At the front of a robot's forearm a ball bearing, 30 x 55 x 13 mm, locates two long drive shafts, and this part keeps its outer ring seated. The bearing sits in an aluminium nose whose end face runs from the 55 mm bore to 80 mm diameter; the outer ring stands 0.1 mm proud of that face. A gear hub of 45 mm diameter turns in front of the bearing, and its set screw comes within 5 mm of the bearing's face and must stay reachable. Gear thrust pushes the shafts into their seat, so only their weight and jolts, about 100 N, pull the other way. It runs in grease. Yearly need: 300.

A flat ring is enough, because the load is only 100 N and the gears hold the bearing in its seat. I cut it from 3 mm S235 sheet, which stays clear of the hub's set screw.

The 49 mm bore leaves 2 mm round the turning hub and still covers the bearing's outer ring by 3 mm. The outside is 80 mm, level with the edge of the nose. Four M4 screws stand on a 68 mm circle, in the middle of the aluminium wall between 55 and 80 mm. They draw the ring down onto the bearing, and since that stands 0.1 mm proud, the ring clamps it before it can touch the nose. Both faces stay as the sheet comes, with no step to machine.

CAD program (CadQuery, mm):

```python
"""Bearing retainer. ."""

import cadquery as cq

CLEARANCE = {4: 4.5}  # ISO 273, medium

RETAINER = (49, 80, 3)  # clamps the outer ring of the drive shafts' bearing

inside, outside, thick = RETAINER

result = (
    cq.Workplane("XY")
    .circle(outside / 2)
    .circle(inside / 2)
    .extrude(thick)
    .faces(">Z")
    .workplane(origin=(0, 0, thick))
    .polarArray(68 / 2, 45, 360, 4)
    .hole(CLEARANCE[4])
)
```
